Two of these carry the sliding cradle that a portafilter rests on, so 20,000 are needed a year. Measured from the cradle's top face, each stands in a zinc boss with an M5 thread that ends 13 mm down, under a spot face 8.4 mm across and 0.5 deep and then 1.2 mm of plain 5 mm bore; it slides up through an 8.1 mm guide hole, 13.5 long (the left one is widened sideways to 8.7, so that the pair can't bind), and a clamp screw with a 3 mm flat tip presses on its side, 28 mm up with the cradle at its highest and 61.4 mm up at its lowest. The pair takes 30 N at the cradle's front edge, 58 mm ahead of them. The upper ends stick out where hands work, among coffee and wet cloths.

The guide asks for a straight, smooth 8 mm pin that won't rust, so I turn it from bright stainless 303 bar and leave the drawn surface as the sliding face, 0.1 mm smaller than its hole.

Length follows from the lowest position. The clamp's tip then reaches 61.4 + 1.5 = 62.9 mm above the cradle, or 63.4 above the spot face. The rod is straight for 63.5 mm and ends in a 3 mm rounding that is kind to hands: 66.5 in all.

Below, an M5 stud, 12.5 long, fills the boss. The 8 mm shoulder pulls down on the spot face and sets the rod upright, and the stud's first 1.2 mm stays plain to centre it.

Each rod takes 15 N × 58 mm = 0.87 Nm. That is 17 MPa in the rod, and 137 MPa in the stud's core even if the shoulder gave no support, against a yield of about 240.

The part in CadQuery (millimetres):

```python
"""Rod. Z = 0 is the shoulder, on the spot face 0.5 below the cradle's top face; the stud points down."""

import cadquery as cq

ROD_D = 8
ROD_L = 66.5
ROD_DOME = 3
ROD_STUD = 12.5

d = ROD_D
length = ROD_L
dome = ROD_DOME
stud = ROD_STUD

result = (
    cq.Workplane("XY")
    .circle(d / 2)
    .extrude(length)
    .faces(">Z")
    .edges()
    .fillet(dome)
    .faces("<Z")
    .workplane()
    .circle(5 / 2)
    .extrude(stud)
    .faces("<Z")
    .edges()
    .chamfer(0.6)
)
```
